A camera cradle tilts between a motor on one side and a bearing point on the other. Design the fixed housing for that second side; 40 a year.

Datum: the cradle's outer face, z outward along the tilt axis. This is the camera's left side, seen from behind.
- A stub turns with the cradle. Its 44 mm flange ends at z = 5, and its 12 mm journal runs from z = 8 to 14, for a 6901 ball bearing (12 x 24 x 6 mm).
- A 3 mm pin in the flange, 17 mm from the axis and straight below it when the camera is level, reaches to z = 10. It must meet a stop at 12 degrees up and at 92 degrees down.
- The yoke's arm begins at z = 40. It is 4 mm thick and reaches 22 mm below and ahead of the axis, with four 3.4 mm holes on a 34 mm circle for M3 x 8 screws and an open 14 mm hole in the middle.

The bearing takes about 20 N. The motor can drive the pin into its stop with 1.6 N m. Splashes and dust occur.

The housing fills the space from the turning flange to the yoke, so it runs from z = 6, with 1 mm of running gap, to z = 40. It is turned from 6061-T6 at 44 mm diameter, flush with the flange.

The bearing is pressed into a 23.99 mm seat against a shoulder at z = 14. Behind it a 22 mm bore goes right through and saves mass. The bearing sits 2 mm back from the front face. Splashes and dust can still reach it, by the running gap in front and by the yoke's 14 mm hole behind, so it is the kind with a rubber seal on both sides, 6901-2RS. This has the open 6901's size and fits the same seat, and its seals drag with only about 0.02 N m.

The tilt stop needs no extra piece. A curved groove, 4 mm wide and 4.5 mm deep, is milled into the front face on the pin's 17 mm radius. Its ends allow for the pin's play, so contact comes at 12 up and 92 down. At 1.6 N m the pin presses with 94 N, which the groove's end carries easily.

Four M3 threads, 8 mm deep, take the yoke's screws from behind, far from the groove.

The model, in build123d:

```python
"""Idler housing. z is the brief's; x points down and y to the rear."""

import math
from functools import cache
from build123d import *

PITCH = {3: 0.5, 4: 0.7, 5: 0.8, 6: 1.0, 8: 1.25}
BEARING_D = 24  # 6901-2RS, sealed on both sides
BEARING_W = 6
BEARING_SEAT = BEARING_D - 0.01
LEAD_IN = 0.5
POST_BORE = 22
DRIVE_PCD = 34
AXIS_MOTOR = (64, 40)
IDLER_D, STUB_FLANGE, IDLER_GAP, IDLER_RECESS, IDLER_THREAD = 44, 5, 1, 2, 8
TILT_RANGE, TILT_PIN, TILT_GROOVE_W, TILT_GROOVE = (-12, 92), (3, 10), 4, 4.5  # down from level; a pin runs in a groove of the idler
UP = (0, 0, 1)


def polar(r, angle):
    return r * math.cos(math.radians(angle)), r * math.sin(math.radians(angle))


def circle_of(pcd, count=4, start=45):
    return [polar(pcd / 2, start + 360 * k / count) for k in range(count)]


def outline(points, plane=Plane.XY):
    with BuildSketch(plane) as sketch:
        Polygon(*points, align=None)
    return sketch.sketch


def section(points):
    """Half the section of a turned piece, as (radius, z)."""
    return outline(points, Plane.XZ)


def drilled_depth(d, thread):
    """Full diameter under a tapped hole: three pitches past the thread."""
    return thread + 3 * PITCH[d]


@cache
def tapped_hole(d, thread):
    """A blind tapped hole from z = 0 down, with the tap drill's point."""
    core, depth = (d - PITCH[d]) / 2, drilled_depth(d, thread)
    with BuildPart() as hole:
        revolve(section([(0, 0), (d / 2, 0), (d / 2, -thread), (core, -thread), (core, -depth), (0, -depth - 0.6 * core)]), Axis.Z)
    return hole.part


IDLER_Z = STUB_FLANGE + IDLER_GAP
IDLER_BEARING_Z = IDLER_Z + IDLER_RECESS


def tilt_groove():
    play = math.degrees((TILT_GROOVE_W - TILT_PIN[0]) / DRIVE_PCD)
    with BuildSketch() as groove:
        with BuildLine() as path:
            CenterArc((0, 0), DRIVE_PCD / 2, TILT_RANGE[0] + play, TILT_RANGE[1] - TILT_RANGE[0] - 2 * play)
        SlotArc(path.edge(), TILT_GROOVE_W)
    return groove.sketch


b, end, seat, c = BEARING_SEAT / 2, AXIS_MOTOR[1], IDLER_BEARING_Z + BEARING_W, LEAD_IN
with BuildPart() as housing:
    revolve(section([(b + c, IDLER_Z), (IDLER_D / 2 - c, IDLER_Z), (IDLER_D / 2, IDLER_Z + c), (IDLER_D / 2, end), (POST_BORE / 2, end),
                     (POST_BORE / 2, seat), (b, seat), (b, IDLER_Z + c)]), Axis.Z)
    with Locations(*[(x, y, end) for x, y in circle_of(DRIVE_PCD)]):
        add(tapped_hole(3, IDLER_THREAD), mode=Mode.SUBTRACT)
    extrude(Pos(0, 0, IDLER_Z) * tilt_groove(), TILT_GROOVE, dir=UP, mode=Mode.SUBTRACT)

result = housing.part
```
